Between the end of a stator stack and the copper wound round its teeth there must be insulation, one piece at each end, so 8,000 a year. The stack has a 64 mm bore and twelve teeth 9 mm wide, with 2.6 mm slot mouths and slot floors 47.3 mm from the axis, and slot liners stand 1.3 mm out of its face. The coils' heads start 35 mm from the axis, where they are 3.9 mm high, and reach 5.2 mm further out; a 63 mm rotor turns inside, at one end a neighbour leaves 98.8 mm of diameter and 7.5 mm of height above the stack, at the other a brake of 74 mm diameter stands 7 mm from the stack, and everything is potted in resin after winding.

The piece repeats the stack's slots, so the winding needle passes both alike. I mould it in flame-retardant PBT with 30 % glass.

The floor is 1.3 mm thick, level with the liners' ends, and those ends locate it. The bore is 64.8 mm, just outside the stack's own, so nothing stands into the air gap.

On each tooth a rib, 8.6 mm wide at its foot, rises to 6 mm above the stack. The coil's head there ends at 1.3 + 3.9 = 5.2 mm, so the rib keeps the copper from sliding toward the rotor. A rim 1.6 mm thick, also 6 mm high, stands between the coils and the metal outside, at 98 mm diameter. The heads reach 1.3 + 5.2 = 6.5 mm further out, so their last 0.5 mm rises above the rim; there only the resin and the gap insulate them from the metal. Ribs and rim taper, so the part leaves the mould without slides.

CAD program (CadQuery, mm):

```python
"""Coil former. It lies on the stack's end at z = 0, where the slot liners' ends locate it."""

import math
import cadquery as cq

STATOR_BORE = 64
SLOTS, TOOTH_W, TOOTH_ROOT, SHOE_ROOT, SHOE_TIP, SLOT_MOUTH, SLOT_FLOOR = 12, 9, 46, 34.5, 33.3, 2.6, 47.3
FORMER_T = 1.3
FORMER_WALL = 1.6
FORMER_RIM = 6
FORMER_D = 98


def slot_corners():
    """One slot about +x, from shoe to shoe."""
    def beside_tooth(along, across):
        a = -math.pi / SLOTS
        return along * math.cos(a) - across * math.sin(a), along * math.sin(a) + across * math.cos(a)

    root = beside_tooth(TOOTH_ROOT, TOOTH_W / 2)
    side = [
        (SHOE_TIP, -SLOT_MOUTH / 2),
        beside_tooth(SHOE_ROOT, TOOTH_W / 2),
        root,
        (SLOT_FLOOR, root[1] + (SLOT_FLOOR - root[0]) / math.tan(math.pi / SLOTS)),
    ]
    return [*side, *[(x, -y) for x, y in side[::-1]]]


SLOT = [(STATOR_BORE / 2 - 1.5, -SLOT_MOUTH / 2), *slot_corners(), (STATOR_BORE / 2 - 1.5, SLOT_MOUTH / 2)]

plate = (
    cq.Sketch()
    .circle(FORMER_D / 2)
    .circle(STATOR_BORE / 2 + 0.4, mode="s")
    .parray(0, 180 / SLOTS, 360, SLOTS)
    .polygon([*SLOT, SLOT[0]], mode="s")
    .reset()
)

rim = FORMER_D - 2 * FORMER_WALL
wall = (
    cq.Workplane("XZ")
    .polyline([
        (rim / 2, FORMER_T),
        (FORMER_D / 2, FORMER_T),
        ((FORMER_D - 0.15) / 2, FORMER_RIM),
        ((rim + 0.15) / 2, FORMER_RIM),
    ])
    .close()
    .revolve(360, (0, 0, 0), (0, 1, 0))
)

lugs = (
    cq.Workplane("XY", origin=(0, 0, FORMER_T))
    .polarArray(SHOE_ROOT - FORMER_T / 2, 0, 360, SLOTS)
    .rect(FORMER_T, TOOTH_W - 0.4)  # keeps the coil's head out of the air gap
    .extrude(FORMER_RIM - FORMER_T, taper=1)
)

result = cq.Workplane("XY").placeSketch(plate).extrude(FORMER_T).union(wall).union(lugs)
```
